We need the shaft about which a prosthetic thumb swings 90°. The thumb's cord has to pass through the swing axis, so that its pull doesn't turn the thumb. Heights are from the top of the lower bush, in mm.

- Lower bush: bore 4.06, from -3.0 to 0. Upper bush: the same bore, from 14.6 to 17.6. The shaft must be trapped between them, with a little end play.
- Between them it carries a gear sector 3 thick with a 5.53 bore, and above that a nylon carrier 11.3 high with a 5.4 bore, which must grip it.
- Cord: braided polyethylene, 0.6 diameter, up to 140 N, crossing the axis at height 10.6. It leaves forward, rising at 34°. It arrives level from behind, up to 47° to either side as the thumb swings.
- Radial load on each bush: up to 160 N.
- 100 a year, dry use.

The cord has to go through the middle of the shaft, so the body is as thick as the carrier's bore allows: 5.5 mm drawn bar, a 0.1 mm press in the nylon. Stainless 303 cuts cleanly and doesn't rust against the cord.

Each end is turned down to a 4 mm journal, 2.9 mm long. The shoulders stand 14.3 mm apart in the 14.6 mm between the bushes, so the shaft is trapped with 0.3 mm of play and needs no clip. At a journal's root, 160 N × 1.6 mm gives only about 41 MPa.

The eye is 1.2 mm across, 13.4 mm from the lower end. The cord leaves it upward and enters it from either side, so both mouths are rounded all the way round at R3. That is a bend ten cords across. The eye is polished, because the cord slides here. It takes nearly half the section, but the carrier grips the shaft just above and below it and helps to stiffen it.

CAD program (FreeCAD, mm):

```python
"""Swing shaft. Its lower end lies on z = 0, 2.8 below the top of the lower bush, and its eye runs along y.

SWING_AT, THUMB_CORD_Z and GEAR_Z are places in the whole hand, where the top of that bush is at z = 51.4.
"""

import FreeCAD as App
import Part
from FreeCAD import Vector

PIN_CHAMFER = 0.3
SWING_AT = (22, -23.5, 63.5)
THUMB_CORD_Z = 62                                       # the tendon passes through the swing axis at this height, so its pull doesn't turn the swing
CARRIER_Z = (-9, 2.3)
GEAR_T = 3                                              # width of the swing's sector
GEAR_Z = SWING_AT[2] + CARRIER_Z[0] - GEAR_T
SWING_D, SWING_JOURNAL = 5.5, (4, 2.9)                  # the shaft is shut in by its shoulders between the bushes; diameter and length of its journals
SWING_SHAFT_Z, SWING_SHAFT = GEAR_Z - SWING_JOURNAL[1], GEAR_T + CARRIER_Z[1] - CARRIER_Z[0] + 2 * SWING_JOURNAL[1]
EYE_D = 1.2
EYE_R = 3

(journal, long), mouth, eye_z = SWING_JOURNAL, EYE_D / 2 + EYE_R, THUMB_CORD_Z - SWING_SHAFT_Z
lower = [(0, 0), (journal / 2 - PIN_CHAMFER, 0), (journal / 2, PIN_CHAMFER), (journal / 2, long), (SWING_D / 2 - PIN_CHAMFER, long), (SWING_D / 2, long + PIN_CHAMFER)]
section = lower + [(r, SWING_SHAFT - z) for r, z in lower[::-1]]
points = [Vector(r, 0, z) for r, z in section]
shaft = Part.Face(Part.makePolygon(points + points[:1])).revolve(Vector(0, 0, 0), Vector(0, 0, 1), 360)

low, high = Vector(mouth, -EYE_R, eye_z), Vector(mouth, EYE_R, eye_z)
axis_low, axis_high = Vector(0, -EYE_R, eye_z), Vector(0, EYE_R, eye_z)
eye = Part.Face(Part.Wire([
    Part.LineSegment(axis_low, low).toShape(),
    Part.Arc(low, Vector(EYE_D / 2, 0, eye_z), high).toShape(),
    Part.LineSegment(high, axis_high).toShape(),
    Part.LineSegment(axis_high, axis_low).toShape(),
]))

result = shaft.cut(eye.revolve(Vector(0, 0, eye_z), Vector(0, 1, 0), 360))
Part.show(result)
```
